Top surface of the middle 1.4 m of a drone's wing, 20 a year, made without laminating. Datum: leading edge on the centre line.

- Constant section, chord 386 mm. The inner face follows the NACA four-digit thickness curve, 30.8 mm above the chord line at its highest.
- Closing ribs start 707 mm to each side. Stiffeners 1.5 mm thick run spanwise behind the skin, every 29 mm from 28 to 231 mm aft. A rear spar stands behind it from 258 to 261 mm aft; between the booms nothing carries the skin from there to the trailing edge.
- At 435 mm to each side a pair of ribs, 62 mm across, rises through the surface ahead of 20 mm, and again toward the rear, where a boom lies between them. The boom's clamps go on from above, from 168 mm aft.
- Bolts with 12 mm washers go in from above, 77 and 222 mm aft at 42 mm to each side, and 103 mm aft at 435 mm.
- Flaps from 475 mm outward hinge 278 mm aft, with a nose radius of 14.4 mm.
- Compressed by 0.23 % at full load, without buckling. Full sun.

The section is constant, so the skin curves one way only. It can be laser-cut flat, with all its openings, and bent hot over a form. ASA stands the sun and softens for bending.

Buckling sets the thickness. Between stiffeners 27.5 mm of sheet is free. At 0.75 mm it buckles at 3.75 x (0.75 / 27.5)² = 0.28 %, above the 0.23 % it sees.

Behind the rear spar the skin alone would buckle. Between the booms 125 mm of it is free, up to the trailing edge. At full load it sees about 0.13 % at the spar, fading to nothing aft. The fading raises the limit about threefold, yet only to 3 x 3.75 x (0.75 / 125)² = 0.04 %. So a wedge of rigid foam is asked of the wing's designer, bonded with epoxy between the upper and lower skins before the wing is closed. It is 800 mm long, and tapers with the skins from 30.6 mm thick at the spar to the trailing edge. At 35 kg/m³ it weighs about 60 g. The wing doesn't have this wedge yet. Until it does, the skin misses the brief here, and buckles at about a third of full load.

On foam with a modulus of 15 MPa, and 5 MPa in shear, ASA of 2,000 MPa wrinkles only at 0.5 x (15 x 5 / 2,000²)^(1/3) = 1.3 %, ten times what it sees there. Without the wedge the whole skin would have to be 1.35 mm thick, and 300 g heavier. The wedge needs no change in the skin's shape.

The skin is 1,413.8 mm long, which leaves a glue line at each closing rib. The openings round the rib pairs are 63 mm wide, half a millimetre clear on each side. Six 13 mm holes pass the bolts and their washers.

Over the flaps the skin ends 271.5 mm aft. That cut starts at 435 mm, inside the boom's opening. Started at the flap's end, it would leave a loose sliver about 8 mm wide beside the boom.

The model, in build123d:

```python
"""Centre upper skin."""

import math
from build123d import *

BOOM_RIB_PLY = 6
BOND = 0.1  # glue line
SKIN = 0.75
WING_X = 682
WING_Z = 478
INCIDENCE = 1.5
CHORD, JOINT = 386, 715
PANEL = [(0, 0, CHORD, 14.4), (620, 63, 374, 12.6), (1125, 158, 350, 8.7)]
HINGE_U = 278
HINGE_W = 4
SKIN_EDGE = 271.5
CENTRE_FLANGE = 8
CENTRE_END = JOINT - CENTRE_FLANGE
HARNESS_U = 48
SPACER_D = 14
KEY_HOLE = 13
WING_BOLT_X, WING_BOLT_Y = (760, 905), 42
INNER_FLAP = (475, 711, 615, (500, 680))
ARM_PLANE = 5.5
LINK = 79
TRAY_X = (-40, 20)
TRAY_SPAN = (-48, 21)
TRAY_FACE = -11.8
BOOM_Y = 435
BOOM_BAY = 50
SADDLE_X = (856, 975)
HANGER_X = (620, 786)


def about(size, middle=0):
    return middle - size / 2, middle + size / 2


def curve(points):
    return Edge.make_spline([Vector(p) for p in points], parameters=list(range(len(points))))


def between(table, at):
    """The row of a table at a value of its first column."""
    i = max(0, min(sum(row[0] <= at for row in table) - 1, len(table) - 2))
    a, b = table[i], table[i + 1]
    return [p + (q - p) * (at - a[0]) / (b[0] - a[0]) for p, q in zip(a, b)]


def fullness(t):
    """The NACA four-digit thickness, 1 at its largest; t is the root of the share of the chord."""
    return 2.969 * t - 1.26 * t ** 2 - 3.516 * t ** 4 + 2.843 * t ** 6 - 1.036 * t ** 8


def flank(station, up, out, end, hinge=(HINGE_U, HINGE_W), count=16):
    """Points from the nose to u = end along the upper (up = 1) or lower side, so far outside the skin's inner face."""
    _, lead, trail, radius = station
    lead += SKIN
    height = (radius - SKIN + up * hinge[1]) / fullness(math.sqrt((hinge[0] - lead) / (trail - lead)))
    if out < 0:
        lead, height, out = lead - 2 * out, height + out, 0
    points = []
    for i in range(count + 1):
        t = math.sqrt((end - lead) / (trail - lead)) * i / count
        along = Vector(2 * t * (trail - lead), height * (fullness(t + 1e-5) - fullness(t)) / 1e-5).normalized()
        points.append((lead + (trail - lead) * t * t - out * along.Y * (i < count), up * (height * fullness(t) + out * along.X)))
    return points


def centre_flank(up, out, end=CHORD, count=16):
    return flank(PANEL[0], up, out, end, count=count)


def panel_flank(s, up, out, count=16):
    rows = [[row[0], *(v for p in flank(row, up, out, SKIN_EDGE, count=count) for v in p)] for row in PANEL]
    values = between(rows, s)[1:]
    return list(zip(values[::2], values[1::2]))


def skin_height(s, u, up, out):
    return between(panel_flank(s, up, out, 60), u)[1]


def skin_section(outer, inner, z):
    outer, inner = ([(u, w, z) for u, w in side] for side in (outer, inner))
    return Face(Wire([curve(outer), Edge.make_line(outer[-1], inner[-1]), curve(inner), Edge.make_line(inner[0], outer[0])]))


CHORD_LINE = Pos(WING_X, WING_Z) * Rot(0, 0, -INCIDENCE)


def servo_place(s):
    """A wing servo lies with its tray flush in the lower skin, one link's length ahead of the hinge."""
    middle = HINGE_U - LINK + sum(TRAY_X) / 2
    (front, centre, back), reach = (skin_height(s, middle + du, -1, SKIN) for du in (-30, 0, 30)), -sum(TRAY_X) / 2
    slope = (back - front) / 60
    w = (front + back) / 4 + centre / 2 + slope * reach - TRAY_FACE
    return Pos(HINGE_U - math.sqrt(LINK ** 2 - (HINGE_W - w) ** 2), w) * Rot(0, 0, math.degrees(math.atan(slope)))


def plan(u, span, radius=0):
    """An opening in a wing or tail skin, in the plane of the chord."""
    face = Face(Wire.make_polygon([(a, 0, b) for a, b in ((u[0], span[0]), (u[1], span[0]), (u[1], span[1]), (u[0], span[1]))]))
    return face.fillet_2d(radius, face.vertices()) if radius else face


def plan_hole(u, span, d):
    return Face(Wire.make_circle(d / 2, Plane((u, 0, span), z_dir=(0, 1, 0))))


def tray_opening(s, horn, k=1):
    u = servo_place(s).position.X
    return plan((u + TRAY_X[0] - 0.1, u + TRAY_X[1] + 0.9), sorted(k * (horn - ARM_PLANE + z + gap) for z, gap in zip(TRAY_SPAN, (-0.5, 0.5))), 3.5)


def chord_u(x, z):
    return (CHORD_LINE.inverse() * Pos(x, z)).position.X


def centre_openings(up):
    """What is trimmed out of the centre section's upper or lower skin."""
    bay, level, bolt = BOOM_BAY + 2 * BOOM_RIB_PLY + 1, WING_Z + up * 20, KEY_HOLE if up > 0 else SPACER_D + 1
    holes = [] if up > 0 else [plan_hole(HARNESS_U, 0, 30)]
    for k in (1, -1):
        span = lambda a, b: sorted((k * a, k * b))
        holes.append(plan((-12, 22 if up > 0 else 20), about(bay, k * BOOM_Y), 3.5))
        holes += [plan_hole(chord_u(x, level), k * WING_BOLT_Y, bolt) for x in WING_BOLT_X]
        holes.append(plan_hole(chord_u(HANGER_X[1], level), k * BOOM_Y, bolt))
        if up > 0:
            holes.append(plan((SADDLE_X[0] - WING_X - 24, CHORD + 12), about(bay, k * BOOM_Y), 3.5))
            holes.append(plan((SKIN_EDGE, CHORD + 12), span(BOOM_Y, JOINT + 5), 3.5))
        else:
            holes.append(plan((SKIN_EDGE, CHORD + 12), span(INNER_FLAP[0] - 3, JOINT + 5), 3.5))
            holes.append(tray_opening(0, INNER_FLAP[2], k))
    return holes


up = 1

with BuildPart() as skin:
    extrude(skin_section(centre_flank(up, SKIN), centre_flank(up, 0), 0), CENTRE_END - BOND, both=True)
    extrude(centre_openings(up), 60, both=True, mode=Mode.SUBTRACT)

result = skin.part
```
